- Holds the top or bottom of a cabinet door shut by sliding behind the frame's edge.
- Datum: the handle's spindle. The frame's edge is 710 away along the rod.
- Driven by a pivot 25 from the spindle, which swings from beside it to in line with it: 25 of stroke. The pivot is a shoulder screw whose M6 thread screws into this piece.
- Guided in a window 16.6 x 5.4, centred 694.5 from the spindle, in a plate 3 thick.
- Withdrawn, it must clear the edge; locked, it must lap at least 15 behind it.
- It has to draw the door in by 3.5 against foam, and then holds 110 N.
- 400 a year; damp air.

Flat bar suits a part that only slides and wedges. S235, 16 x 5 mm, runs in the window with 0.6 and 0.4 mm of play. It is sawn, drilled and tapped M6 at the pivot, and zinc plated.

From pivot to tip it is 707 mm. Withdrawn, the tip stops about 3 mm short of the frame's edge; locked, it laps 22 mm behind it.

The tip is ground to a 14-degree ramp, 4 mm deep and 16 mm long. That covers the 3.5 mm of pull-in and leaves full thickness behind the edge, so the foam cannot push the rod back.

The load sits at most 20 mm beyond the guide: 110 x 20 / 67 mm³ = 33 MPa.

CAD program (FreeCAD, mm):

```python
"""Lock rod. Its pivot is the origin, and its tip points to -y."""

import math
import FreeCAD as App
import Part
from FreeCAD import Vector

LATCH_L, LATCH_W, LATCH_T, LATCH_LEAD, LATCH_RAMP = 707, 16, 5, 4, 14  # the rods wedge behind header and sill


def ramp(lead, angle):
    """The corners of what grinding takes off an upper edge at the origin; the ramp rises toward +x."""
    return (0, 0), (0, -lead), (lead / math.tan(math.radians(angle)), 0)


rod = Part.makeBox(LATCH_W, LATCH_L + LATCH_W / 2, LATCH_T, Vector(-LATCH_W / 2, -LATCH_L, 0))
hole = Part.makeCylinder(6 / 2, LATCH_T + 2, Vector(0, 0, -1))  # M6

corners = [Vector(-LATCH_W, -LATCH_L + x, LATCH_T + y) for x, y in ramp(LATCH_LEAD, LATCH_RAMP)]
wedge = Part.Face(Part.makePolygon(corners + corners[:1])).extrude(Vector(2 * LATCH_W, 0, 0))

result = rod.cut(hole).cut(wedge)
Part.show(result)
```
